Inside a water dispenser, this part carries the cold tank in its foam jacket, 45 N when brim full, between two steel side panels. From a datum at mid-width, on the panels' front face and at the height where the jacket's shoulder rests (y to the rear, z up), the jacket's axis is at y 146, its neck is 193.5 mm across and its shoulder 203 mm at the underside; the panels' front and rear flanges have inner faces at y 0.6 and 259.4 with 4 mm screw holes at x ±137, z 12, and their ribs leave 291.8 mm between the sides. It also holds a 22 mm snap-in cable bush at (−118, 205), an M4 earth stud at (−90, 238) and a terminal block with two 3.5 mm screws at x −120, y 130 and 170; condensation is possible, and 60,000 are made a year.

The deck must bridge the panels with a hole through most of its depth, and it must conduct to earth. Galvanised steel 1 mm thick does both and resists condensation. It is blanked and pierced flat, then flanged.

The hole is 194.5 mm, 1 mm over the jacket's neck. The shoulder bears on a ring about 4 mm wide: 45 N over 2,650 mm² is 0.017 MPa, which is gentle on foam.

Only 16 mm of sheet remains behind the hole. The front and rear edges therefore turn up into 18 mm flanges, which stiffen the sheet beside the hole and also meet the panels' flanges face to face. Their 2.7 mm holes let the tapping screws cut their own thread, so no nuts are needed.

The deck is 291 mm wide and passes between the panels' ribs. The bush, earth stud and terminal block use the left side, where the hole leaves 48 mm of sheet.

The part in FreeCAD (millimetres):

```python
"""Tank deck. The origin is at mid-depth, 130 mm behind the brief's datum."""

import FreeCAD as App
import Part
from FreeCAD import Vector

DEPTH = 260
SIDE_T = 0.6
PILOT = 2.7
SCREW_X = 137
DECK_T, DECK_W, DECK_D = 1, 291, DEPTH - 2 * SIDE_T
HIGH_DECK_Z = 760
HIGH_SCREW_Z = 772
TANK_Y = 140
JACKET_Y = TANK_Y + 6
JACKET_NECK = 193.5
BUSH = (-118, 205)
BLOCK = (-120, 150)
EARTH = (-90, 238)
SIDES = (-1, 1)


def rounded_box(depth, height, z, radius):
    """A box centred in x and y, standing on z, with its long bottom edges rounded."""
    box = Part.makeBox(DECK_W, depth, height, Vector(-DECK_W / 2, -depth / 2, z))
    edges = [
        e for e in box.Edges
        if e.BoundBox.XLength > DECK_W / 2 and e.CenterOfMass.z < z + height / 2
    ]
    return box.makeFillet(radius, edges)


def deck(screw_z):
    """A steel deck with its face on z = 0, flanged up at front and rear."""
    top = screw_z + 6
    inside = rounded_box(DECK_D - 2 * DECK_T, top, 0, DECK_T)
    screws = [
        Part.makeCylinder(PILOT / 2, DEPTH, Vector(s * SCREW_X, -DEPTH / 2, screw_z), Vector(0, 1, 0))
        for s in SIDES
    ]
    shape = rounded_box(DECK_D, top + DECK_T, -DECK_T, 2 * DECK_T).cut(inside)
    for screw in screws:
        shape = shape.cut(screw)
    return shape


HIGH_DECK_HOLES = [(0, JACKET_Y, JACKET_NECK + 1), (*BUSH, 22), (*EARTH, 4.5), *[(BLOCK[0], BLOCK[1] + s * 20, PILOT) for s in SIDES]]

plate = deck(HIGH_SCREW_Z - HIGH_DECK_Z)
for x, y, d in HIGH_DECK_HOLES:
    plate = plate.cut(Part.makeCylinder(d / 2, DECK_T, Vector(x, y - DEPTH / 2, -DECK_T)))

result = plate
Part.show(result)
```
